When a robot's sprung wheel carrier reaches the end of its swing, something soft has to meet the steel base plate. Two upright pins, 10 mm across, pass through slots 13 mm wide and 32 mm long in that plate; each has a flat shoulder of 22 mm below the plate and another above it, and a cushion sits on each shoulder. The pins tilt with the carrier, by 7 degrees at the upper stop and 5 at the lower. The worst blow, with the whole robot on its drive wheels, is about 120 N per pin. It is used indoors and dry; 100 cushions are needed a year.

The cushion must soften a small blow and accept a shoulder that arrives tilted. Natural rubber does both, and a flat ring can be laser-cut from sheet without a mould.

The outside matches the 22 mm shoulder, so that the ring is backed all over. It reaches 4.5 mm past the 13 mm slot on each side, which leaves about 112 mm² on the plate: 120/112 gives roughly 1 MPa once it lies flat.

The ring touches the plate over a length of 17.7 mm beside the slot, so at 7 degrees one end is 17.7 x sin 7 = 2.2 mm ahead of the other. With 4 mm of rubber that end yields first and the load builds up gradually. The 10.5 mm bore slips over the pin with 0.25 mm all round.

The model, in build123d:

```python
"""Stop ring."""

from build123d import *

CUT = Mode.SUBTRACT
GUIDE_D = 10
GUIDE_FOOT_D = 22
STOP_RING = (GUIDE_FOOT_D, GUIDE_D + 0.5, 4)


def rods(places, d, z0, z1, mode=Mode.ADD):
    """A cylinder from z0 to z1 on the axis of each place or point."""
    with Locations(*[(p if isinstance(p, Location) else Pos(*p)) * Pos(0, 0, (z0 + z1) / 2) for p in places]):
        return Cylinder(d / 2, abs(z1 - z0), mode=mode)


def rod(d, z0, z1, mode=Mode.ADD):
    return rods([(0, 0)], d, z0, z1, mode)


def ring(outside, bore, length):
    with BuildPart() as part:
        rod(outside, 0, length)
        rod(bore, 0, length, CUT)
    return part.part


result = ring(*STOP_RING)
```
